A small sun sensor must sit in a clamp made for much larger instruments, and this part adapts it. The sensor corrects a tracker's aim, so it has to look square out of its mounting within about 0.1°.

Datum: the clamp's axis and its front face, positive toward the sun. The clamp is a split seat for 38.1 mm tubes, 10 mm thick, with flat faces front and back and no chamfer on the seat's edges.

The sensor has an M16 x 1 male thread, 14 mm long, behind a 22 mm shoulder. A 12 mm body and the lead's outlet follow, ending 32 mm behind the shoulder. The shoulder belongs 20 mm in front of the datum.

It stands outdoors and weighs next to nothing. Only 25 a year.

A clamp only 10 mm thick can't square a body by its bore alone. I add a 44 mm collar, 3 mm thick, that is pulled against the clamp's back face before the screws are tightened. Over 44 mm, a 0.03 mm burr or speck tilts it by 0.04°, within the limit. But the collar must lie flat, and with a plain corner it may not: a turning tool leaves a radius of 0.2 to 0.4 mm between collar and body, which rides on the seat's sharp edge. Held off by 0.2 mm on one side, the sensor tilts by 0.26°, too much. So the body has a groove right beside the collar, 1 mm wide and 0.5 mm deep: even a 0.4 mm radius at its bottom stays clear of the seat's edge.

From the groove on, a 38.1 mm body fills the seat and stands 3 mm out in front. Then it steps down to a 22 mm nose, the size of the sensor's shoulder, whose end at 20 mm is the sensor's seat. The hole is M16 x 1 and goes right through. At 33 mm overall, the holder covers the whole rear of the sensor, and the lead leaves straight out of the back.

Everything is round about one axis, so it is turned from 6061-T6 bar, tapped, parted off and faced.

The model, in FreeCAD:

```python
"""Sensor holder."""

import FreeCAD as App
import Part
from FreeCAD import Vector

LEAD_IN = 0.5
SEAT_D = 38.1
BAR_T = 10
HOLDER_PROUD, HOLDER_NOSE, HOLDER_L, SENSOR_THREAD = 3, 22, 20, 16
HOLDER_COLLAR, HOLDER_COLLAR_T = 44, 3  # squares the sensor on the clamp's back face
UNDERCUT_W, UNDERCUT_H = 1, 0.5  # keeps the tool's corner radius off the seat's edge, so that the collar lies flat


def half_section(points):
    """The face of a turned piece, from its (radius, height) corners."""
    corners = [Vector(r, 0, z) for r, z in points]
    return Part.Face(Part.makePolygon(corners + corners[:1]))


HOLDER = [
    (SENSOR_THREAD / 2, -BAR_T - HOLDER_COLLAR_T), (HOLDER_COLLAR / 2, -BAR_T - HOLDER_COLLAR_T), (HOLDER_COLLAR / 2, -BAR_T),
    (SEAT_D / 2 - UNDERCUT_H, -BAR_T), (SEAT_D / 2 - UNDERCUT_H, UNDERCUT_W - BAR_T), (SEAT_D / 2, UNDERCUT_W - BAR_T),
    (SEAT_D / 2, HOLDER_PROUD - LEAD_IN), (SEAT_D / 2 - LEAD_IN, HOLDER_PROUD), (HOLDER_NOSE / 2, HOLDER_PROUD), (HOLDER_NOSE / 2, HOLDER_L), (SENSOR_THREAD / 2, HOLDER_L),
]

holder = half_section(HOLDER).revolve(Vector(0, 0, 0), Vector(0, 0, 1), 360)

result = holder
Part.show(result)
```
